- What it does: joins the bowed steel arm of a ham stand to its axle, and serves as the middle plate of the friction lock around that axle.
- Datum: the axle's axis.
- Arm: 30 mm wide, its underside convex to a radius of 296 mm, nearest point 11 mm above the axis.
- Axle bush: bronze tube, 14.04 mm outside (h7), which must stay fixed in this part.
- Lock plates lie flat on both sides, pressed over a ring from 14 to 20 mm across. They need 12 mm on one side and 8.5 mm on the other, between cheeks 34 mm apart.
- Other plates are keyed by the arm's underside, so the axis must lie within 0.05 mm of its place from that face.
- The bracket's floor is 37 mm below the axis.
- Loads: 9 kN squeeze, 120 N from the ham's end, and 5.7 Nm of friction torque.
- 1,500 a year; grease and salty fat.

Flat sides and one outline suit a laser-cut plate, here S235, 10 mm thick. That leaves 12 mm on each side for the lock plates. The squeeze of 9 kN over the 14 to 20 mm ring is 56 MPa, which mild steel takes easily.

The outline is a half round of 20 mm radius below the axis. The top is hollowed to 296 mm, so it meets the arm along its whole 40 mm and can be welded there. Fillets across its two 10 mm ends hold it. The runs along the sides only seal the joint against grease and salt, and are dressed flush, since the plates must lie flat. Between bore and arm 4 mm of steel remains, and 13 mm below the bore.

Welding would pull a finished hole out of place. The 14 mm bore is therefore drilled and reamed afterwards, in a jig that locates on the arm's underside, which is the face the 0.05 mm is measured from. The block is then chromed together with the arm, with the bore plugged so that plating does not narrow it, and the bush is pressed in last.

The part in FreeCAD (millimetres):

```python
"""Pivot block."""

import math

import FreeCAD as App
import Part
from FreeCAD import Vector

BLOCK_R = 20
BLOCK_T = 10
BLOCK_DROP = 11
AXLE_BUSH_HOLE = 14
ARM_T = 6
ARM_R = 290
AXLE_R = ARM_R + ARM_T + BLOCK_DROP


def under_bow(hole, thickness):
    """A half round about the axle, hollowed on top to the bow."""
    side_top = AXLE_R - math.sqrt((ARM_R + ARM_T) ** 2 - BLOCK_R**2)
    left = Vector(-BLOCK_R, 0, 0)
    right = Vector(BLOCK_R, 0, 0)
    top_right = Vector(BLOCK_R, side_top, 0)
    top_left = Vector(-BLOCK_R, side_top, 0)
    outline = Part.Wire(
        [
            Part.Arc(left, Vector(0, -BLOCK_R, 0), right).toShape(),
            Part.LineSegment(right, top_right).toShape(),
            Part.Arc(top_right, Vector(0, BLOCK_DROP, 0), top_left).toShape(),
            Part.LineSegment(top_left, left).toShape(),
        ]
    )
    body = Part.Face(outline).extrude(Vector(0, 0, thickness))
    return body.cut(Part.makeCylinder(hole / 2, thickness))


block = under_bow(AXLE_BUSH_HOLE, BLOCK_T)

result = block
Part.show(result)
```
